Two arms of a drone lie side by side on its floor plate. We need the piece that presses on them from above, one for the front pair and one for the rear, 4,000 a year.

In mm from the aircraft's centre, for the rear one: M3 screws come up through the arms at (±20, 27) and end here; they must tighten from below, with no tool above. Two more at (±10.5, 36) go on upward into posts 6 across, which stand on this piece. A cable tie, 1 x 2.5, passes through at (±4.8, 37). A capacitor, 10 across and 16 long, lies on top along the centre line from y = 25.

A circuit board at nearly the same height reaches y = 21, and y = 25 within x ±10, from where its edge slopes back to y = 21 at x ±13; stay clear of it. Each arm lifts up to 25 N at (±111.5, 96.5).

The two screws that end here need fixed threads, so the plate has 4.2 mm holes for M3 press nuts. These go in from above, and the screws' pull seats them harder. Press nuts need a sheet that yields round them, which is why this is 6061-T6 and not a harder alloy. At 2.5 mm thick it takes the nut's 0.9 mm spigot with room to spare.

The outline is laser-cut, and the nut holes are drilled to size. It is 50 mm wide, to grip each arm well outside its screws. Its inner edge lies at y = 22.4 on both sides and steps back to 26 in the middle, which leaves the board 1.4 and 1 mm. The posts' screws pass through 3.2 mm holes, and two slots of 2.2 x 3.2 mm let the tie through. The middle stays solid as a bed for the capacitor.

The part in CadQuery (millimetres):

```python
"""Clamp plate."""

import cadquery as cq

CLAMP_T = 2.5
MID_POST = (10.5, 36)
ARM_BOLT = (20, 27)
M3_CLEAR = 3.2
PRESS_NUT_HOLE = 4.2
LEAD_TIE, TIE_SLOT = (5.4, 37), (2.2, 3.2)  # where the tie of the battery's leads passes through the frame
ROOT_FRONT, ROOT_BACK, ROOT_OUT = 26, 41, 25
ROOT_LOBE = [(10, ROOT_FRONT, 3), (15, 22.4, 3), (ROOT_OUT, 22.4, 4)]
CLAMP_HALF = [*ROOT_LOBE, (ROOT_OUT, 31, 4), (14.5, ROOT_BACK, 4)]


def whole(half):
    return half + [(-x, y, r) for x, y, r in reversed(half)]


def pair(at):
    return [(at[0], at[1]), (-at[0], at[1])]


corners = whole(CLAMP_HALF)
plate = cq.Workplane("XY").polyline([(x, y) for x, y, _ in corners]).close().extrude(CLAMP_T)
for x, y, r in corners:
    plate = plate.edges(cq.selectors.NearestToPointSelector((x, y, CLAMP_T / 2))).fillet(r)

tie_slots = (
    cq.Workplane("XY")
    .pushPoints(pair(LEAD_TIE))
    .rect(*TIE_SLOT)
    .extrude(CLAMP_T)
    .edges("|Z")
    .fillet(0.5)
)

result = (
    plate.cut(tie_slots)
    .faces(">Z")
    .workplane(origin=(0, 0, CLAMP_T))
    .pushPoints(pair(MID_POST))
    .hole(M3_CLEAR)
    .faces(">Z")
    .workplane(origin=(0, 0, CLAMP_T))
    .pushPoints(pair(ARM_BOLT))
    .hole(PRESS_NUT_HOLE)
)
```
